Three toggle switches let the operator override the beam shutters by hand. They need a face panel for a small sloping plastic case.

Measure from the middle of the case's opening, with y up the slope. The panel lies in a recess of 174.6 × 104.6 mm, 2 mm deep with 3 mm corners, and should end flush. M3 threads wait at x = ±82, y = ±47 mm.

Each switch has an M12 bush and a body 14 mm wide, 22 mm long up the slope and, with its lugs, 16 mm deep under the panel. Its bezel nut is 28 mm across. A valve block in the front of the case reaches y = −12.4 mm, and the bodies must stay behind it. The operator wears gloves and should not catch two levers at once.

Indoor use, ten a year.

With ten a year and only round holes to make, a flat laser-cut sheet needs no tooling. Aluminium 5052-H32, 2 mm thick, fills the recess flush and is stiff enough for the switches. It is painted white.

The outline is 174 × 104 mm with 3 mm corners, so the panel drops in with 0.3 mm all round, less the thin coat of paint. Four 3.4 mm holes meet the case's M3 threads.

The switches stand in one row at x = −54, 0 and +54 mm. Between their 28 mm bezels that leaves 26 mm, room for a gloved finger. The outer bezels still end 19 mm from the panel's edge.

The row is 5 mm above the middle. A body reaches 11 mm down the slope from there, to y = −6 mm, which is 6.4 mm behind the valve block. On the middle line it would reach −11 mm, still behind the block but by only 1.4 mm.

The switch holes are 12.4 mm, an easy fit for the M12 bushes after painting.

The part in CadQuery (millimetres):

```python
"""Switch panel."""

from math import hypot
import cadquery as cq

# The desk case that the panel covers
WIDTH, DEPTH, FRONT, BACK = 194, 122, 30, 50
DESK_RIM = 10
FACE_T = 2
TOGGLES = [(x, 5) for x in (-54, 0, 54)]


def face_size():
    slope = hypot(BACK - FRONT, DEPTH)
    return WIDTH - 2 * DESK_RIM, round(slope) - 2 * DESK_RIM


def make_switch_panel():
    """A face panel, its top on z = 0."""
    length, width = face_size()
    return (
        cq.Workplane("XY")
        .workplane(offset=-FACE_T)
        .rect(length, width)
        .extrude(FACE_T)
        .edges("|Z")
        .fillet(3)
        .faces(">Z")
        .workplane(origin=(0, 0, 0))
        .rarray(length - 10, width - 10, 2, 2)
        .hole(3.4)
        .pushPoints(TOGGLES)
        .hole(12.4)
    )


result = make_switch_panel()
```
